This part passes a syringe's push of up to 14 N to a toy excavator's bucket. At its rear it turns in 4.2 mm holes in two rockers, at its front in equal holes in two ears on the bucket, 31 mm further on. All four are 2.5 mm thick and stand 17.6 mm apart inside. The ears are fixed to the bucket, but the rockers are held only at their far ends and could be sprung outwards. The syringe's plunger ends in a moulded eye, 5.4 mm bore and 8.2 mm outside, which turns on the rear axis; from the middle it reaches 0.7 mm to one side and 8.5 mm to the other. There should be no loose pins to lose. Annual quantity: 20,000.

Four hinges and a plunger without a pin suggest one flat plate whose own square ends are the pivots. It is laser-cut from 2.5 mm plywood. The ends are 3 mm wide, 3.9 mm across the corners, and turn in the 4.2 mm holes. At the rear they stand 1 mm out of the rockers, so that these can't slip off when sprung; at the fixed ears they end flush.

The plunger's eye turns on a rear bar 4.5 mm wide. With 2.5 mm of thickness its corners measure 5.15 mm, free in 5.4. A slot ahead of the bar, open to one side, lets the eye slide on, and a neck on the other side stops it.

The push acts at the middle of the eye, 4.9 mm from the neck, and bends the bar there: 14 × 4.9 = 69 N mm, at most about 15 MPa. So the face grain runs along the bar, across the link.

The model, in build123d:

```python
"""Link. The rear bar is open to one side, so that the plunger's eye slides on to it."""

from build123d import *

T = 2.5  # modelling plywood
PLAY = 0.3  # side play of a piece that swings between two others
LEAD_IN = 0.4
TRUNNION_W = 3
POST_L = 18
STICK_GAP = POST_L - 2 * T - 1
LINK_L = 31
LINK_BAR_W = 4.5
LINK_NECK_Y = 1
LINK_SLOT_X = 5
LINK_PROUD = 1  # its square ends stand out of the rockers, so that these can't be sprung off them
EAR_GAP = STICK_GAP + 2 * T + 2 * PLAY


def aimed(at, angle):
    return Pos(*at) * Rot(0, 0, angle)


def tabs(places, length, heading, reach=T):
    """Tabs with a lead-in, which stand on an edge at these places and point along the heading."""
    half = length / 2
    with Locations(*[aimed(at, heading) for at in places]):
        Polygon((0, -half), (reach - LEAD_IN, -half), (reach, LEAD_IN - half), (reach, half - LEAD_IN), (reach - LEAD_IN, half), (0, half), align=None)


def trunnions(x, gap, proud=(0, 0)):
    """A bar across a gap, whose square ends reach through the plate on the right and on the left, and so far beyond."""
    with Locations((x, 0)):
        Rectangle(TRUNNION_W, gap)
    for side, beyond in zip((-1, 1), proud):
        tabs([(x, side * gap / 2)], TRUNNION_W, side * 90, T + beyond)


half = EAR_GAP / 2 - PLAY
with BuildPart() as link:
    with BuildSketch():
        Polygon((0, half), (0, LINK_NECK_Y), (LINK_SLOT_X, LINK_NECK_Y), (LINK_SLOT_X, -half), (LINK_L, -half), (LINK_L, half), align=None)
        Rectangle(LINK_BAR_W, 2 * half)
        trunnions(0, EAR_GAP, (LINK_PROUD, LINK_PROUD))
        trunnions(LINK_L, EAR_GAP)
    extrude(amount=T)

result = link.part
```
